- Seals a round cable where it enters an electrical plug, to IP55, and helps grip it. Cables are 7 to 11 mm in diameter.
- It sits in a gland tube, on a seat 14.3 mm in diameter and 2.5 mm deep. The datum is the bottom of this seat.
- From 2.5 to 16.5 mm it is surrounded by a ring of plastic fingers, 14.1 mm across inside at their tips.
- Tightening a nut bends the fingertips inward by up to 2.2 mm on each side.
- Water must not pass behind it, between the seal and the tube.
- The electrician pushes the cable through by hand. 100,000 are needed a year.

Two leaks need stopping, one along the cable and one round the outside, and one turned shape in moulded EPDM does both.

The sleeve has an 11 mm bore for the thickest cable and a 14.1 mm outside that fills the fingers. Its wall is 1.55 mm. Closed fully, the fingers bring the bore at their tips to about 6.5 mm, so a 7 mm cable is still squeezed.

At the bottom is a flange 15 mm across and 2.3 mm long. In the 14.3 mm seat it is pressed by 0.35 mm all round. Nothing backs it from inside, so the ring shrinks by about 5% and its 1.5 mm wall is hardly squeezed. It bears on the tube with about 0.04 MPa, against about 0.02 MPa from an IPX5 water jet. This seals the tube whether or not the nut is tight. Its leading edge is chamfered 0.5 mm to start it into the seat.

Through the flange the bore is 12 mm, because the seat closes it. An 11 mm bore would close to about 10.2 mm there, 0.8 mm too small for an 11 mm cable, which would have to force the rubber against the tube. The 12 mm bore closes to about 11.2 mm and lets the cable through. The flange also draws in the sleeve next to it, so the bore tapers back to 11 mm over the next 5 mm. The sleeve's wall is thinnest where this taper starts, 1.05 mm, far from the fingertips that squeeze the cable.

I choose 60 Shore A, firm enough to pass the fingers' grip on to the cable. The sleeve is 16.5 mm long and ends level with the fingertips.

The model, in build123d:

```python
"""Cable seal."""

from functools import cache
from build123d import *

CABLE_D = 11
SLEEVE_D, SLEEVE_LENGTH, SLEEVE_FLANGE_D, SLEEVE_FLANGE = 14.1, 16.5, 15, 2.3
SLEEVE_FLANGE_BORE, SLEEVE_TAPER = 12, 5  # the seat closes the flange's bore, and draws in the sleeve next to it


def turned(profile):
    """A solid about Z from (radius, height) corners."""
    with BuildPart() as part:
        with BuildSketch(Plane.XZ):
            with BuildLine():
                Polyline(profile, close=True)
            make_face()
        revolve(axis=Axis.Z)
    return part.part


@cache
def make_cable_seal():
    bore, skin, flange, length = CABLE_D / 2, SLEEVE_D / 2, SLEEVE_FLANGE_D / 2, SLEEVE_LENGTH
    wide = SLEEVE_FLANGE_BORE / 2
    return turned([(wide, 0), (flange - 0.5, 0), (flange, 0.5), (flange, SLEEVE_FLANGE), (skin, SLEEVE_FLANGE),
                   (skin, length), (bore + 0.4, length), (bore, length - 0.4),
                   (bore, SLEEVE_FLANGE + SLEEVE_TAPER), (wide, SLEEVE_FLANGE)])


result = make_cable_seal()
```
